Three red, glossy bumps run along the forehead of a toy dinosaur, so 300,000 are needed a year. Each sits in an oval recess, 10.2 × 11.8 mm at its floor and 0.6 mm deep in the middle, in a white ABS mask. The floor is flat and the forehead curves, so at the oval's ends the recess is only about 0.2 to 0.5 mm deep. A 4 mm hole goes through the middle of the recess, and there is 1.4 mm of air behind the mask before the skull. The bumps must be safe to fall on, keep their colour, and stay on when a child picks at them; the assembler has solvent cement at hand.

Red ABS suits both needs: its colour goes right through, and solvent cement welds it to the ABS mask. The stud is injection moulded in a polished tool, so it comes out glossy without further work.

Its base is an oval of 10 × 11.6 mm, which leaves 0.1 mm all round at the recess's floor. That edge places it and also sets which way it points. With its foot sunk all round, by about 0.2 mm where the recess is shallowest, there is little for a fingernail to catch. The dome is 3.2 mm high and rounded, with no point.

A stem 2 mm thick and 1.4 mm long stands under the base. It is loose in the 4 mm hole, so it can't fight the oval for position, and it ends short of the skull.

CAD program (build123d, mm):

```python
"""Stud."""

import math
from bisect import bisect
from functools import cache
from itertools import accumulate
from build123d import *

Z = Vector(0, 0, 1)
DRAFT = 0.7
TRUNK = ((46.5, 1.5, -3.5, -0.5, -2, 2, 2), (46.5, 10, -20.5, 17, -3, 2, 2), (54.5, 22, -38.5, 38, -9, 2.2, 2),
         (68.5, 33, -49.5, 48, -14, 2.4, 2.2), (86, 37.5, -58.5, 54, -15, 2.5, 2.4), (102, 37, -62.5, 54, -16, 2.5, 2.4),
         (114, 33.5, -68.5, 47, -23, 2.4, 2.3), (123.5, 26, -75, 17, -41, 2.4, 1.9), (134, 22.5, -78, -20, -54, 2.4, 1.9),
         (144, 20, -74, -36, -56, 2.3, 2), (149, 11, -66, -45, -56, 2, 2), (149, 1.5, -57.5, -54.5, -56, 2, 2))
SKULL = ((-2, 38.5, -72.5, 43, -1, 2, 2.2), (3, 37.5, -70, 42.5, -1, 2, 2.1), (8.5, 37, -68, 42, -1, 2, 2),
         (11, 36.5, -57, 41.5, -3.5, 2.1, 2), (16.5, 35, -52, 40.5, -5, 2.4, 1.9), (24, 32, -43.5, 38, -7, 2.5, 1.9),
         (32.5, 24.5, -30, 30, -8, 2.4, 2), (38, 12, -18, 12, -5, 2.1, 2), (38, 1.5, -5.5, -2.5, -4, 2, 2))
CHEEKS = ((-20, 1.5, 3.5, 6.5, 5, 2, 2), (-19.5, 14, -10, 22, 5, 2, 2), (-14, 29, -24, 36, 2, 2, 2.1),
          (-7, 36.5, -32, 41, -1, 2.2, 2.2), (3, 38.5, -34, 43, -1, 2.2, 2.2))
CHIN = ((-11.5, 1.5, -3.5, -0.5, -2, 2, 2), (-11.5, 14, -22, 12, -3, 2, 2), (-8, 29, -48, 20, -4, 2.1, 2),
        (-4, 35, -62.5, 24, -4, 2.2, 2), (3, 37, -66, 25, -4, 2.2, 2))
STUD = ((0, 5, -5.8, 5.8, 0, 2, 2), (1.7, 4.5, -5.2, 5.2, 0, 2, 2), (3.2, 2.4, -2.8, 2.8, 0, 2, 2), (3.2, 0.4, -0.5, 0.5, 0, 2, 2))
EYE = Plane((31, -10, 25.5), x_dir=(0, 1, 0), z_dir=(0.82, 0, 0.57))
EYE_HALF = (20, 16.5)


def blend(rows, u):
    """The row at u on the smooth curve (a cubic B-spline) that the rows steer."""
    ends = [[2 * a - b for a, b in zip(*pair)] for pair in (rows[:2], rows[:-3:-1])]
    rows, k = [ends[0], *rows, ends[1]], min(max(int(u), 0), len(rows) - 2)
    t = u - k
    shares = ((1 - t) ** 3, 3 * t ** 3 - 6 * t * t + 4, -3 * t ** 3 + 3 * t * t + 3 * t + 1, t ** 3)
    return [sum(s * v for s, v in zip(shares, column)) / 6 for column in zip(*rows[k:k + 4])]


def spot(row, angle):
    """The point of a row's outline at that angle."""
    z, x0, x1, xm, y0, y1, ym, before, behind = row if len(row) == 9 else (row[0], -row[1], row[1], 0, *row[2:])
    c, s = math.cos(angle), math.sin(angle)
    n = before if s < 0 else behind
    r = (abs(c) ** n + abs(s) ** n) ** (-1 / n)
    return xm + (xm - x0 if c < 0 else x1 - xm) * c * r, ym + (ym - y0 if s < 0 else y1 - ym) * s * r, z


def spread(marks, steps, count):
    """count + 1 values from the first mark to the last, at even shares of the steps between the marks."""
    run = [0, *accumulate(steps)]
    found = [(min(bisect(run, s := run[-1] * k / count), len(steps)) - 1, s) for k in range(count + 1)]
    return [marks[i] + (marks[i + 1] - marks[i]) * (s - run[i]) / steps[i] for i, s in found]


@cache
def net(rows, start):
    """Rings of (point, outward normal) over a skin, closer together where it bends."""
    marks = [k / 10 for k in range(10 * len(rows) - 9)]
    lines = [[Vector(spot(blend(rows, u), q * math.pi / 2)) for u in marks] for q in range(4)]
    moves = [[b - a for a, b in zip(line, line[1:])] for line in lines]
    steps = [sum(m[k].length + 0.15 * m[k].get_angle(m[max(k - 1, 0)]) for m in moves) for k in range(len(marks) - 1)]
    turns, rings = [math.radians(start + k) for k in range(361)], []
    for u in spread(marks, steps, 3 * len(rows)):
        row, below, above = (blend(rows, u + d) for d in (0, -0.01, 0.01))
        fine = [spot(row, a) for a in turns]
        angles = spread(turns, [math.dist(a, b) ** 0.5 for a, b in zip(fine, fine[1:])], 36)[:-1]
        along = [Vector(spot(row, a + 0.01)) - Vector(spot(row, a - 0.01)) for a in angles]
        upward = [Vector(spot(above, a)) - Vector(spot(below, a)) for a in angles]
        rings.append([(Vector(spot(row, a)), p.cross(q).normalized()) for a, p, q in zip(angles, along, upward)])
    return rings


@cache
def skin(rows, out=0.0, bulge=0.0, start=None):
    """The solid lofted through rows, or one that stands out from it (in, if negative) all round.

    bulge swells the skin about EYE, which the stud doesn't use; start is the angle at which each ring closes."""
    def swell(point):
        p = EYE.to_local_coords(point)
        return bulge * max(1 - ((p.X / EYE_HALF[0]) ** 2 + (p.Y / EYE_HALF[1]) ** 2) ** 1.5, 0) * (p.Z > -15) if bulge else 0

    if start is None:
        start = 180 if rows in (TRUNK, CHEEKS) else 90 if rows in (SKULL, CHIN, STUD) else 20
    rings = [[p + n * (out + swell(p)) for p, n in ring] for ring in net(rows, start)]
    for k in (0, -1):
        level = sum(p.Z for p in rings[k]) / len(rings[k])
        rings[k] = [Vector(p.X, p.Y, level) for p in rings[k]]
    return Solid.make_loft([Wire([Edge.make_spline(ring, periodic=True, parameters=list(range(len(ring) + 1)))]) for ring in rings])


def peg(start, way, d, length, draft=DRAFT):
    """A round post or hole, d across at its start, that widens along way by the draft."""
    plane = Plane(start, z_dir=way)
    if not draft:
        return Solid.make_cylinder(d / 2, length, plane)
    return Solid.make_cone(d / 2, d / 2 + length * math.tan(math.radians(draft)), length, plane)


with BuildPart() as stud:
    add(skin(STUD))
    add(peg((0, 0, -1.4), Z, 2, 1.4, 2))

result = stud.part
```
